This is the moving end of a miniature servo: it takes the last gear step, carries the horn and turns the position sensor. Origin: on its axis, at the underside, where it rests on a 2.2 mm hub.

- Drive from +x, at 4.2 mm: acetal pinion, 11 teeth, module 0.25, shift +0.1, 25°, up to z = 2.95. Ratio 23:11, 19 N at stall.
- Sensor shaft from below: 1 mm, ending at 3.15, the last 2 mm with a flat 0.25 deep facing +x. No backlash, and no thrust on it.
- Bush: 3.93 mm, from z = 4.15 to 5.45. End play 0.2.
- Stops at ±64.3° from +x, outside a radius of 2.25, undersides at 3.3. They must act at ±100° of travel.
- Horn: 3.9 mm spline, 20 teeth, up to 7.95, with a 1.6 mm self-tapping screw.

The tower leaves 6.3 mm round the wheel; above z = 2.85 it narrows to 5.9 mm. We need 200,000 a year. Loads: 54 mN·m, 5.4 N sideways at the tip and 30 N down.

Any joint between wheel and spline would have to carry 54 mN·m in a few millimetres, so I make wheel, lug, journal and spline as one injection moulding. Acetal gives strong teeth and a journal that slides well in the bush.

The wheel has 23 teeth, 6.1 mm across, with a 2.95 mm face to spread the 19 N. The stop lug stands opposite the pinion, over teeth that never mesh. It is 31.3° wide, which brings it to the stops at ±100°.

The sensor's socket is D-shaped at its upper end. Two fine crush ribs on the flat take out the backlash. The socket is 3.55 mm deep, 0.4 more than the shaft reaches, so a push on the horn goes into the hub below.

From the top, a 1.3 mm hole takes the horn screw. It is 3.6 mm deep and leaves 0.8 mm of solid plastic above the socket. The hub's shoulder meets the tower first if the gear lifts, because the lug ends 0.05 mm lower.

CAD program (CadQuery, mm):

```python
"""Output gear. Wheel, stop lug, journal and spline in one. Origin under the wheel."""

import math
import cadquery as cq

HEIGHT = 22
TOWER_TOP = 1
DRAFT = 0.6
COLLAR_H = 0.3
DECK = 12.3  # top of the gear deck
TOWER_CEILING = HEIGHT - TOWER_TOP
FIT = 0.02
SEAT_FIT = 0.01  # play of what stands in a seat, before its crush ribs
END_PLAY = 0.2  # over each stack of gears; four sizes at most set it, so it lies between 0.08 and 0.32
ROOM = 0.15  # between what must not meet when the case is screwed shut
RIB_D = 0.2
LEAD_IN = 0.1
AXLE_PITCH = 4.2  # from this gear's axis to its pinion's
MESHES = [  # module, pinion, wheel, shift, face, centres
    (0.15, 9, 30, 0.1, 0.7, 2.925),
    (0.15, 10, 41, 0.1, 0.6, 3.825),
    (0.2, 11, 31, 0.3, 1.05, AXLE_PITCH),
    (0.2, 13, 29, 0.2, 1.7, AXLE_PITCH),
    (0.25, 11, 23, 0.1, 2.95, AXLE_PITCH),
]
PRESSURE_ANGLE, BACKLASH, ROOT_GAP = 25, 0.03, 0.04
WHEEL_GAP, THRUST_RING_H = END_PLAY + ROOM, 0.05  # a wheel that floats up still clears the next
GATES, GATE_DIMPLE_D, GATE_DIMPLE_DEPTH = 3, 0.75, 0.2  # the gate stubs lie sunk in a ring of dimples
MAIN_GATE_R = 1.6
STACK = [DECK + ROOM + sum(mesh[4] + WHEEL_GAP for mesh in MESHES[1:k]) for k in range(1, len(MESHES))]
LEVELS = [STACK[1], *STACK]  # underside of each wheel; the first gear stands pinion down, its wheel level with the third
SPLINE_D, SPLINE_TOP, SPLINE_CHAMFER = 3.9, 24.8, 0.3
SPLINE_TEETH, SPLINE_ROOT_D, SPLINE_LAND = 20, 3.6, 0.14
HORN_HOLE_D = 1.3
HORN_HOLE_DEPTH = 3.6
HUB_D = 4.3
KEY_CRUSH, KEY_RIB_PITCH, SOCKET_ROOM, TIP_BEVEL = 0.02, 0.5, 0.4, 0.4
LUG_ANGLE, LUG_R = 2 * 360 / MESHES[4][2], 2.8  # two teeth wide
POT_SHAFT_D = 1
POT_SHAFT_FLAT = 0.25
POT_SHAFT_TOP = 20
POT_FLAT_L = 2
SLOPE = math.tan(math.radians(DRAFT))
UP, DOWN = cq.Vector(0, 0, 1), cq.Vector(0, 0, -1)


def polar(radius, degrees):
    return radius * math.cos(math.radians(degrees)), radius * math.sin(math.radians(degrees))


def standing(d, height, z):
    """A drafted round that rises from z, d across at its top."""
    return cq.Solid.makeCone(d / 2 + SLOPE * height, d / 2, height, cq.Vector(0, 0, z), UP)


def hanging(d, height, z):
    """A drafted round that hangs from z, d across at its lower end."""
    return cq.Solid.makeCone(d / 2 + SLOPE * height, d / 2, height, cq.Vector(0, 0, z), DOWN)


def mouth(d, z, inward, size=LEAD_IN):
    """A lead-in chamfer at z, for a hole of diameter d that runs inward from there."""
    return cq.Solid.makeCone(d / 2 + size, d / 2 - size, 2 * size, cq.Vector(0, 0, z), inward)


def sector(inner, outer, start, end):
    """A part of a ring about the origin, between two angles."""
    middle = (start + end) / 2
    return (
        cq.Workplane("XY")
        .moveTo(*polar(outer, start))
        .threePointArc(polar(outer, middle), polar(outer, end))
        .lineTo(*polar(inner, end))
        .threePointArc(polar(inner, middle), polar(inner, start))
        .close()
    )


def root_radius(module, teeth, shift):
    return module * (teeth / 2 - 1 + shift) - ROOT_GAP


def tip_radius(module, teeth, shift):
    return module * (teeth / 2 + 1 + shift)


def wheel_shift(mesh):
    """The wheel's shift makes up the centre distance."""
    module, pinion, wheel, shift, _, centres = mesh
    return centres / module - (pinion + wheel) / 2 - shift


def wheel_room(mesh):
    """The wheel's tip diameter with ROOM all round. Here it only yields the tip radius: the tower leaves this wheel 6.3 mm."""
    return 2 * (tip_radius(mesh[0], mesh[2], wheel_shift(mesh)) + ROOM)


def gear_outline(module, teeth, shift, turn):
    """Involute teeth with round roots; the middle of one tooth lies at the angle turn."""
    pressure = math.radians(PRESSURE_ANGLE)
    base = module * teeth / 2 * math.cos(pressure)
    root, tip = root_radius(module, teeth, shift), tip_radius(module, teeth, shift)
    foot = max(base, root + 0.35 * module)
    flank = (foot, foot + 0.45 * (tip - foot), tip)
    step = 360 / teeth

    def half_tooth(radius):
        roll = math.acos(base / radius)
        at_pitch = (math.pi / 2 + 2 * shift * math.tan(pressure) - BACKLASH / module / 2) / teeth
        return math.degrees(at_pitch + math.tan(pressure) - pressure - math.tan(roll) + roll)

    outline = cq.Workplane("XY").moveTo(*polar(foot, turn - half_tooth(foot)))
    for k in range(teeth):
        middle = turn + k * step
        rising = [polar(r, middle - half_tooth(r)) for r in flank]
        falling = [polar(r, middle + half_tooth(r)) for r in reversed(flank)]
        outline = (
            outline.threePointArc(rising[1], rising[2])
            .lineTo(*falling[0])
            .threePointArc(falling[1], falling[2])
            .threePointArc(polar(root, middle + step / 2), polar(foot, middle + step - half_tooth(foot)))
        )
    return outline.close()


def wheel_outline(mesh, toward):
    """The wheel of a mesh, with a gap toward its pinion."""
    return gear_outline(mesh[0], mesh[2], wheel_shift(mesh), toward + 180 / mesh[2])


def gate_dimples(radius):
    """A ring of dimples in the face at z = 0, each deeper than the stub of its gate."""
    dimple = cq.Solid.makeCone(GATE_DIMPLE_D / 2, (GATE_DIMPLE_D - GATE_DIMPLE_DEPTH) / 2, GATE_DIMPLE_DEPTH)
    return cq.Workplane("XY").polarArray(radius, 0, 360, GATES).eachpoint(lambda place: dimple.moved(place))


face, tip = MESHES[4][4], wheel_room(MESHES[4]) / 2 - ROOM
shoulder, journal, top = (z - LEVELS[4] for z in (TOWER_CEILING - END_PLAY, HEIGHT + COLLAR_H, SPLINE_TOP))
socket_depth, flat = POT_SHAFT_TOP + SOCKET_ROOM - LEVELS[4], POT_SHAFT_D / 2 - POT_SHAFT_FLAT
land, step = math.degrees(SPLINE_LAND / SPLINE_D), 360 / SPLINE_TEETH
root, crest = SPLINE_ROOT_D / 2, (SPLINE_D - FIT) / 2
tooth = [(root, land - step / 2), (crest, -land), (crest, land), (root, step / 2 - land)]

# The tips are bevelled on top: they lead the cover on and clear the step in its tower
gear = (
    wheel_outline(MESHES[4], 0)
    .extrude(face)
    .intersect(cq.Workplane(obj=cq.Solid.makeCone(tip - TIP_BEVEL + face, tip - TIP_BEVEL, face)))
    .union(cq.Workplane(obj=standing(HUB_D, shoulder - face, face)))
)

# Stop lug, standing on teeth that never come into mesh
lug = sector(SPLINE_D / 2, LUG_R, 180 - LUG_ANGLE / 2, 180 + LUG_ANGLE / 2).extrude(shoulder - THRUST_RING_H)
gear = gear.union(lug)

# Journal and spline
spline = (
    cq.Workplane("XY", origin=(0, 0, journal))
    .polyline([polar(r, k * step + a) for k in range(SPLINE_TEETH) for r, a in tooth])
    .close()
    .extrude(top - journal)
    .intersect(
        cq.Workplane(obj=cq.Solid.makeCone(SPLINE_D / 2 - SPLINE_CHAMFER + top, SPLINE_D / 2 - SPLINE_CHAMFER, top))
    )
)
gear = (
    gear.union(cq.Workplane("XY").circle(SPLINE_D / 2).extrude(journal))
    .union(spline)
    .cut(cq.Workplane(obj=hanging(HORN_HOLE_D, HORN_HOLE_DEPTH, top)))
    .cut(cq.Workplane(obj=mouth(HORN_HOLE_D, top, DOWN)))
)

# Socket for the potentiometer's shaft, which reaches neither its floor nor its step and so takes no thrust.
# Two light crush ribs on the flat leave no backlash and slide along the shaft under 10 N
ribs = (
    cq.Workplane("XY", origin=(flat + RIB_D / 2 - KEY_CRUSH, 0, 0))
    .rarray(1, KEY_RIB_PITCH, 1, 2)
    .circle(RIB_D / 2)
    .extrude(socket_depth)
)
key = (
    cq.Workplane("XY")
    .circle((POT_SHAFT_D + SEAT_FIT) / 2)
    .extrude(socket_depth)
    .cut(
        cq.Workplane("XY", origin=(flat + SEAT_FIT, 0, 0)).box(
            POT_SHAFT_D, 2 * POT_SHAFT_D, socket_depth, centered=(False, True, False)
        )
    )
    .cut(ribs)
)
gear = (
    gear.cut(cq.Workplane("XY").circle((POT_SHAFT_D + SEAT_FIT) / 2).extrude(socket_depth - POT_FLAT_L))
    .cut(key)
    .cut(cq.Workplane(obj=mouth(POT_SHAFT_D + SEAT_FIT, 0, UP)))
    .cut(gate_dimples(MAIN_GATE_R))
)

result = gear
```
